- Carries and protects the position sensor of a linear axis, just above a magnetic tape.
- Datum: carriage middle (x), carriage side face (y = 0, outward positive), machine bed (z).
- Carriage: M5 threads at x −13 and 26.5, z 35.8.
- Tape 10 mm wide, its middle at y 9.5, its surface at z 11.5. A 0.1 mm foil closes the sensor's underside, and 0.3 mm of air must remain; the gap is set at assembly.
- Circuit board 52 × 12.8 × 1 mm, with the sensor 1 mm proud below and a cable socket up to 6.5 mm high above. It is potted after its test.
- Feedback connector: M10 × 0.75 tail, pointing up; its mating plug is 15 mm across and must clear the carriage.
- Covers on the carriage's side begin at x ±39. Space outward: 17 mm.
- Up to 110 °C, oil mist; 500 a year.

Everything here hangs on the sensor's height, so the housing is one rigid block of milled 6061-T6, 70 × 15 × 30.6 mm.

The board enters from below onto a step 2.3 mm deep. Board and sensor take 2.0 mm, and the remaining 0.3 mm is a bed of glue that evens out their tolerances while the sensor is pressed flush with the sole. Above the step, a well 10 mm wide holds cable and socket.

A window in the front, 24 × 10 mm, lets the resin in once the signal is tested. A recess 1 mm deep takes a lid over it.

Both screw holes are upright slots with 1 mm of travel, so the head can be lowered onto a shim and tightened. Their counterbores are 6 mm deep and hide the M5 heads.

The connector's thread stands 8.25 mm from the carriage, which gives the 15 mm plug 0.75 mm of clearance.

The model, in FreeCAD:

```python
"""Head housing. x and z are the brief's; the carriage's side face lies at y = -48, and outward is -y."""

import FreeCAD as App
import Part
from FreeCAD import Vector

CLEAR = {2: 2.4, 3: 3.4, 4: 4.5, 5: 5.5, 6: 6.6}
SEAT_Z = 10
SCALE_T = 1.5
NEAR = -48
ROOM_R = 4.2
HEAD_L, HEAD_T, HEAD_TOP, HEAD_GAP, FOIL = 70, 15, 42.5, 0.3, 0.1
HEAD_Z = SEAT_Z + SCALE_T + HEAD_GAP + FOIL
HEAD_Y, HEAD_FRONT = NEAR - HEAD_T / 2, NEAR - HEAD_T
HEAD_SCREWS, HEAD_BORE, HEAD_BORE_DEPTH, HEAD_ADJUST = [(-13, 35.8), (26.5, 35.8)], 10, 6, 1
LID_X = -22
LID_Z = 29
LID_T = 1
LID_R = 3.2
STEP_L, STEP_W, STEP_H, STEP_R = 64, 13, 2.3, 2.2  # the board's seat, with room for a bed of glue
WELL_L, WELL_W, WELL_Z = 62, 10, 28
HATCH_X, HATCH_L, HATCH_Z, HATCH_H = 7, 24, 35.5, 10  # under the lid, for pouring the resin
M12_X = -27.5
M12_Y = HEAD_Y - 0.75  # a plug 15 across clears the carriage
M12_TAIL_D, M12_TAIL_PITCH, M12_TAIL_L = 10, 0.75, 6


def bore(d, depth):
    return Part.makeCylinder(d / 2, depth, Vector(M12_X, M12_Y, HEAD_TOP), Vector(0, 0, -1))


def rounded_box(box, axis, radius):
    """The box with its four edges along the axis rounded."""
    edges = [e for e in box.Edges if abs(e.tangentAt(e.FirstParameter).dot(axis)) > 0.5]
    return box.makeFillet(radius, edges)


def head_slot(x, z, d, depth):
    """An upright slot, cut from the front toward +y."""
    r, h = d / 2, HEAD_ADJUST / 2

    def at(dx, dz):
        return Vector(x + dx, HEAD_FRONT, z + dz)

    outline = Part.Wire([
        Part.LineSegment(at(r, -h), at(r, h)).toShape(),
        Part.Arc(at(r, h), at(0, h + r), at(-r, h)).toShape(),
        Part.LineSegment(at(-r, h), at(-r, -h)).toShape(),
        Part.Arc(at(-r, -h), at(0, -h - r), at(r, -h)).toShape(),
    ])
    return Part.Face(outline).extrude(Vector(0, depth, 0))


def lid_recess(past):
    box = Part.makeBox(HEAD_L / 2 - LID_X + past, LID_T, HEAD_TOP - LID_Z + past, Vector(LID_X, HEAD_FRONT, LID_Z))
    corner = [e for e in box.Edges if abs(e.CenterOfMass.x - LID_X) < 1e-4 and abs(e.CenterOfMass.z - LID_Z) < 1e-4]
    return box.makeFillet(LID_R, corner)


housing = Part.makeBox(HEAD_L, HEAD_T, HEAD_TOP - HEAD_Z, Vector(-HEAD_L / 2, HEAD_FRONT, HEAD_Z))

for x, length, width, radius, top in (
    (0, STEP_L, STEP_W, STEP_R, HEAD_Z + STEP_H),
    (0, WELL_L, WELL_W, ROOM_R, WELL_Z),
    (HATCH_X, HATCH_L, WELL_W, ROOM_R, HATCH_Z),
):
    room = Part.makeBox(length, width, top - HEAD_Z, Vector(x - length / 2, HEAD_Y - width / 2, HEAD_Z))
    housing = housing.cut(rounded_box(room, Vector(0, 0, 1), radius))

housing = housing.cut(lid_recess(1))

for x, z in HEAD_SCREWS:
    housing = housing.cut(head_slot(x, z, HEAD_BORE, HEAD_BORE_DEPTH))
    housing = housing.cut(head_slot(x, z, CLEAR[5], HEAD_T))  # slots set the gap to the scale

hatch = Part.makeBox(HATCH_L, HEAD_T / 2, HATCH_H, Vector(HATCH_X - HATCH_L / 2, HEAD_FRONT, HATCH_Z - HATCH_H / 2))
housing = housing.cut(rounded_box(hatch, Vector(0, 1, 0), ROOM_R))

housing = housing.cut(bore(M12_TAIL_D, M12_TAIL_L + 1.5))
housing = housing.cut(bore(M12_TAIL_D - M12_TAIL_PITCH, HEAD_TOP - WELL_Z + 1))

result = housing.removeSplitter()
Part.show(result)
```
